An oven door has a sheet-steel skin, 762 mm high, that is open along its top and bottom, and this part closes one of those edges between two upright box sections whose inner faces lie 325 mm either side of the door's middle. It also carries a removable inner liner, whose front face lies 25 mm behind the skin's rear face and whose ten screws for this edge sit 366 mm from the door's mid-height at 57, 171, 285 and 299 mm to each side, and 348 mm from it at 312 mm to each side. A moving yoke passes through the liner in an opening that ends 337 mm from mid-height; the door is wiped with alcohol, and 600 of these parts are needed a year.

Two faces are needed at right angles: one to close the door's edge and one to hold the liner. A single bend in 1.52 mm sheet gives both. The first flange is 25 mm deep and butts against the skin; the second is 41 mm high and lies flat against the liner.

That 41 mm is bounded by two things. The lower screws need metal around them, and have 8 mm below their centres. The flange then ends 340 mm from the door's mid-height, 3 mm short of the yoke's opening.

The ten holes are 2.8 mm pilots in which 3.5 mm tapping screws cut their own thread, so no nuts are needed inside a closed door. The pattern is symmetrical about the middle, and one piece serves top and bottom.

At 650 mm long it fills the space between the box sections. Steel DC01 folds and welds easily, and powder coating after welding protects it from wiping.

CAD program (build123d, mm):

```python
"""Door rail. Top or bottom edge of the door, with the flange that the liner is screwed to.

Drawn as the top one: z = 0 is the door's upper edge, 381 above its mid-height, and y = 0 lies 73.48 behind the skin's rear face.
"""

from build123d import *

T = 1.52  # sheet thickness
PILOT = {2.9: 2.3, 3.5: 2.8, 4.2: 3.3}  # holes that tapping screws cut their thread in
HALF_H = 381
DOOR_FRONT = -75
LINER_Y = -47
SKIN_Y = DOOR_FRONT + T
STILE_X = 325
DOOR_RAIL_H = 41
LINER_SCREWS = [(sx * x, sz * z) for sz in (1, -1) for sx in (-1, 1) for x, z in ((57, 366), (171, 366), (285, 366), (299, 366), (312, 348))]
X, Y, Z = Vector(1, 0, 0), Vector(0, 1, 0), Vector(0, 0, 1)
DOWN = (Align.CENTER, Align.CENTER, Align.MAX)
CUT = Mode.SUBTRACT


def outline(corners, plane=Plane.XY):
    """A sketch through corners (u, v) or (u, v, radius)."""
    with BuildSketch() as shape:
        Polygon(*[c[:2] for c in corners], align=None)
        for u, v, radius in (c for c in corners if len(c) == 3):
            fillet(shape.vertices().sort_by_distance((u, v, 0))[0], radius)
    return plane * shape.sketch


def folded(line, t, plane=Plane.XY, r=None):
    """The section of a folded sheet that lies to the left of line; the inside radius is t unless given."""
    r = r or t
    points = [Vector(*p) for p in line]
    lefts = [Z.cross(b - a).normalized() for a, b in zip(points, points[1:])]
    near, far = [], []
    for p, a, b in zip(points, lefts[:1] + lefts, lefts + lefts[-1:]):
        q, turn = p + (a + b) * (t / (1 + a.dot(b))), a.cross(b).Z
        radii = ((), ()) if abs(turn) < 1e-9 else ((r + t,), (r,)) if turn > 0 else ((r,), (r + t,))
        near.append((p.X, p.Y, *radii[0]))
        far.append((q.X, q.Y, *radii[1]))
    return outline(near + far[::-1], plane)


def drill(places, d, depth=None):
    """Cuts holes along each place's z: through, or down to depth."""
    with Locations(*places):
        Cylinder(d / 2, depth or 200, align=DOWN if depth else Align.CENTER, mode=CUT)


def facing(point, out, across=None):
    """A place at point whose z looks along out."""
    return Plane(point, x_dir=across or (Y if abs(out.X) > 0.9 else X), z_dir=out).location


y = LINER_Y - T
with BuildPart() as rail:
    extrude(folded([(y, -DOOR_RAIL_H), (y, 0), (SKIN_Y, 0)], T, Plane.YZ), amount=STILE_X, both=True)
    drill([facing((x, y, z - HALF_H), Y) for x, z in LINER_SCREWS if z > 0], PILOT[3.5], T)

result = rail.part
```
